Datum: knee axis on the outer face of a steel thigh plate; x backward, z up.
- Carries a cylinder's clevis and a sensor bracket, both 6 mm out from that face, level with the cylinder's lower mounting.
- Clevis: pin at (44, 45), M5 screws at (31, 62) and (24, 37) that go on into the steel plate.
- Sensor bracket: M5 at (±8, 42), on a foot 28 mm wide.
- The steel plate has a further M5 thread at (−20, 50) and 6 mm dowels at (−30, 37) and (28, 49). The second dowel must end below the clevis.
- A 37 mm washer turns on the knee axis in the same plane.
- The cylinder pushes with up to 2.2 kN.
- Needed: four a year.

Both ends of the cylinder must lie in one plane, and that makes this a 6 mm spacer plate. The clevis screws pass through it into steel, so no thread in this plate carries the cylinder, and 6061-T6 is enough.

Two reamed dowel holes, 59 mm apart, fix the plate. With the knee straight, the cylinder pushes almost straight up, 16 mm behind the rear dowel. If the dowels alone held the plate, the rear one would take 2.2 × 74 / 58 = 2.8 kN and press on 6 × 5.5 mm with 85 MPa, about a third of the yield strength of 6061-T6. That dowel stops 0.5 mm below the surface, so the clevis sits flat over it.

The lower edge runs at z = 20 and clears the turning washer by 1.5 mm. At the back the outline rises in an ear to z ≈ 70, round the upper clevis screw. The front reaches x = −45 for the other dowel and the single screw that holds the plate until sensor bracket and clevis go on. It is cut from plate, then drilled and reamed on the mill; turned over, it fits the other leg.

The part in CadQuery (millimetres):

```python
"""Knee arm. X points backward and Y up, so Y is the brief's z; Z runs through the thickness."""

import math
import cadquery as cq

THIGH_L = 440
KNEE_X = 30
CLEAR = {3: 3.4, 4: 4.5, 5: 5.5, 6: 6.6}
DOWEL_D = 6
DOWEL_FIT = 0.03  # each dowel is so much tight in one piece, and so much free in the others
DOWEL_SLIP = round(DOWEL_D + DOWEL_FIT, 2)
HOLE_PITCH = 12.7
SLIDE_HOLES = [-403 + k * HOLE_PITCH for k in range(19)]
ARM_T = 6
HEAD_DOWELS = [(-KNEE_X, THIGH_L + SLIDE_HOLES[k]) for k in (0, 3)]
ARM_DOWELS = [HEAD_DOWELS[0], (28, 49)]
ARM_SCREWS = [(-20, 50)]
POT_SCREWS = [(-8, 42), (8, 42)]
KNEE_ARM = [(-45, 27, 4), (-45, 58, 4), (23, 58, 4), (27, 71, 3), (42, 67, 3), (30, 20, 10), (-15, 20, 10)]
UPPER_PIVOT = (44, 45)
UPPER_CLEVIS_TURN = 255
CLEVIS_SCREWS = [(-13, -17), (13, -17)]


def turned(point, angle):
    a = math.radians(angle)
    return point[0] * math.cos(a) - point[1] * math.sin(a), point[0] * math.sin(a) + point[1] * math.cos(a)


def plate(corners, thickness, *holes):
    """A plate with corners (x, y, radius) and holes (points, diameter)."""
    part = cq.Workplane("XY").polyline([(x, y) for x, y, _ in corners]).close().extrude(thickness)
    for x, y, radius in corners:
        part = part.edges("|Z").edges(cq.selectors.NearestToPointSelector((x, y, thickness / 2))).fillet(radius)
    for points, d in holes:
        part = part.faces(">Z").workplane(origin=(0, 0, 0)).pushPoints(points).hole(d)
    return part


def clevis_holes(pivot, angle):
    return [(pivot[0] + turned(p, angle)[0], pivot[1] + turned(p, angle)[1]) for p in CLEVIS_SCREWS]


UPPER_CLEVIS_SCREWS = clevis_holes(UPPER_PIVOT, UPPER_CLEVIS_TURN)  # they pass through the knee arm into the steel plate

result = plate(KNEE_ARM, ARM_T, (ARM_SCREWS + POT_SCREWS + UPPER_CLEVIS_SCREWS, CLEAR[5]), (ARM_DOWELS, DOWEL_SLIP))
```
